One flat part carries the spray equipment in a drone's nose. Positions are x from the centre line and z from the pumps' centres. Two pumps of about 0.4 kg stand behind it at x = ±80; each has seven M3 threads, at (0, -19) and at ±18.5 with z = -19, 0 and 19, and a raised front, 25 mm wide, that comes through from z = -12.5 to 22.5. Two posts hold the part by M3 threads at x = ±28, z = -8 and 22. A flow meter takes M3 screws at (±10, -20) and a radar at (±22, -42). A camera's two lugs lie in the same plane, at x = 7.5 to 16.5, down to z = 18. Spray wets it daily; 300 a year.

Everything bolts to one plane, so a flat plate is enough: 3 mm phenolic laminate, routed to its outline. It doesn't corrode in spray and needs no finish or tool of its own.

The plate is 208 mm wide and 85 mm high. A slot 26 mm wide, open at the top, lets each pump's front through with 0.5 mm a side. An 11 mm finger outside each slot still reaches the pump's outer screws.

In the middle the top edge dips to z = 14, clear of the camera's lugs. Below, a tab 78 mm wide carries the radar. The corners beside it are left out, as nothing is mounted there.

All 22 holes are 3.4 mm, clearance for M3, because posts, pumps, meter and radar have their own threads. One drill makes them all, and any unit comes off with one key.

The model, in CadQuery:

```python
"""Nose plate, lying on its back face: x from the centre line, y up with the pumps' centres at y = 176, z forward through its thickness."""

import cadquery as cq

BOTH = (1, -1)
M3_CLEAR = 3.4
PANEL_T = 3
POST_X = 28
PUMP_X = 80
PUMP_Z = 176
PANEL_OUTLINE = [(39, 119, 7), (39, 151, 3), (104, 151, 4), (104, 201, 4), (93, 201, 1), (93, 163, 3), (67, 163, 3), (67, 201, 1), (36, 201, 3), (33, 204, 3), (22, 204, 3), (16, 190, 4)]
PUMP_SCREWS = [(0, -19), *((s * 18.5, z) for s in BOTH for z in (-19, 0, 19))]
POST_SCREWS = (198, 168)
RADAR_SCREWS = [(s * 22, 134) for s in BOTH]
METER_SCREWS = [(s * 10, 156) for s in BOTH]


def whole(half):
    """The corners of a symmetric outline from its right half."""
    return half + [(-x, y, r) for x, y, r in half[::-1] if x]


def rounded(corners, thickness):
    """A plate from corners (x, y, radius)."""
    body = cq.Workplane("XY").polyline([c[:2] for c in corners]).close().extrude(thickness)
    for x, y, r in corners:
        if r:
            body = body.edges(cq.selectors.NearestToPointSelector((x, y, thickness / 2))).fillet(r)
    return body


def panel_holes():
    return [(s * PUMP_X + x, PUMP_Z + z) for s in BOTH for x, z in PUMP_SCREWS] + [(s * POST_X, z) for s in BOTH for z in POST_SCREWS] + RADAR_SCREWS + METER_SCREWS


plate = (
    rounded(whole(PANEL_OUTLINE), PANEL_T)
    .faces(">Z")
    .workplane(origin=(0, 0, PANEL_T))
    .pushPoints(panel_holes())
    .hole(M3_CLEAR)
)

result = plate
```
